The upright of a bench tool arm: a carriage slides and turns on it, and a small swivelling arm sits on top. z = 0 is the lower end, which stands on a base plate.

- A clamp grips a 30 mm diameter from z = 94 to 167.
- The carriage runs on ball bushes for a 30 mm shaft. Its end faces may go down to z = 294.5 and up to z = 825.5. Snap rings of 2 mm round wire stop it there; they meet end washers with a 31 mm bore.
- The top arm has two bearings, 20 x 32 x 7 mm, in a stack from z = 964 to 984, held by a 20 x 1.2 mm circlip.
- Under the stack lie a friction washer (bore 24, 1.5 thick) and a wave washer (bore 24.7, working height 1.5).
- Bending: 54 N·m.
- Surroundings: dry hall, bare hands.

Ball bushes need a hard, ground surface, and hands would rust bare steel. Hard-chromed linear shafting, 30 g6 as sold, gives both, so only the ends and grooves are turned.

The wire's centre lies 0.5 mm inside the washer's edge, so it touches 0.87 mm away from the washer's face: √(1² − 0.5²). The two half-round grooves therefore sit at z = 293.6 and 826.4. They are 1 mm deep and leave 28 mm, where 54 N·m gives 25 MPa.

The full diameter ends at z = 961, which is 964 less the two washers. A 23 mm step passes through both washers and ends at 964 as the shoulder for the lower bearing's inner ring. Above it the shaft is 20 mm.

The circlip groove starts at z = 984 and is 1.3 mm wide and 19 mm across. The shaft ends at 988, which leaves 2.7 mm of metal behind the circlip.

The part in build123d (millimetres):

```python
"""Column."""

import math
from build123d import *

LIFT_UP = 132
LIFT_DOWN = 268
BASE_T = 12
COLUMN_D, COLUMN_L = 30, 988
STOP_WIRE = 2  # DIN 7993 A30
TOP_SEAT = 20
TOP_END = 4
THIN_BORE = 20
THIN_SHOULDER = 23
TOP_GROOVE_D, TOP_GROOVE_W = 19, 1.3  # DIN 471, 20 x 1.2
FRICTION_T = 1.5
TOP_WAVE_H = 1.5
ARM_Z = 640
BUSH_L = 64
CARRIAGE_H = 2 * BUSH_L  # the carriage holds two bushes, end to end
STOP_WASHER_T = 1.5
STOP_WASHER_BORE = 31
CARRIAGE_Z, COLUMN_TOP = ARM_Z - CARRIAGE_H / 2, BASE_T + COLUMN_L
TOP_Z = COLUMN_TOP - TOP_END - TOP_SEAT
STOP_OFF = round(math.sqrt(STOP_WIRE ** 2 - (STOP_WASHER_BORE - COLUMN_D) ** 2) / 2, 2)
STOP_Z = (CARRIAGE_Z - STOP_WASHER_T - LIFT_DOWN - STOP_OFF, CARRIAGE_Z + CARRIAGE_H + STOP_WASHER_T + LIFT_UP + STOP_OFF)


def stepped(z, *rows, edge=0.3, bore=False):
    """(diameter, z) points of a shaft or bore from rows of (diameter, up to z), with a lead-in on each outer corner."""
    sign, points = -1 if bore else 1, []
    for k, (d, top) in enumerate(rows):
        drops = [sign * (d - rows[j][0]) / 2 if 0 <= j < len(rows) else 9 for j in (k - 1, k + 1)]
        low, high = [min(edge, round(drop / 2, 1)) if drop >= 0.2 else 0 for drop in drops]
        points += [(d - 2 * sign * low, z), (d, z + low)] if low else [(d, z)]
        points += [(d, top - high), (d - 2 * sign * high, top)] if high else [(d, top)]
        z = top
    return points


def turned(outside, inside=None):
    """The half section between two (diameter, z) contours."""
    inside = inside or [(0, outside[0][1]), (0, outside[-1][1])]
    with BuildSketch(Plane.XZ) as section:
        Polygon(*[(d / 2, z) for d, z in outside + inside[::-1]], align=None)
    return section.sketch


def ring(outer, inner):
    with BuildSketch() as face:
        Circle(outer / 2)
        Circle(inner / 2, mode=Mode.SUBTRACT)
    return face.sketch


COLUMN_SEAT = TOP_Z - BASE_T
COLUMN_STEP, TOP_GROOVE = COLUMN_SEAT - FRICTION_T - TOP_WAVE_H, COLUMN_SEAT + TOP_SEAT
COLUMN = [*stepped(0, (COLUMN_D, COLUMN_STEP), edge=1), (THIN_SHOULDER, COLUMN_STEP), *stepped(COLUMN_STEP, (THIN_SHOULDER, COLUMN_SEAT), (THIN_BORE, COLUMN_L))[2:]]
COLUMN_GROOVES = [z - BASE_T for z in STOP_Z]

with BuildPart() as column:
    revolve(turned(COLUMN))
    with Locations(*[(0, 0, z) for z in COLUMN_GROOVES]):
        Torus(COLUMN_D / 2, STOP_WIRE / 2, mode=Mode.SUBTRACT)
    extrude(Pos(Z=TOP_GROOVE) * ring(THIN_SHOULDER, TOP_GROOVE_D), amount=TOP_GROOVE_W, mode=Mode.SUBTRACT)

result = column.part
```
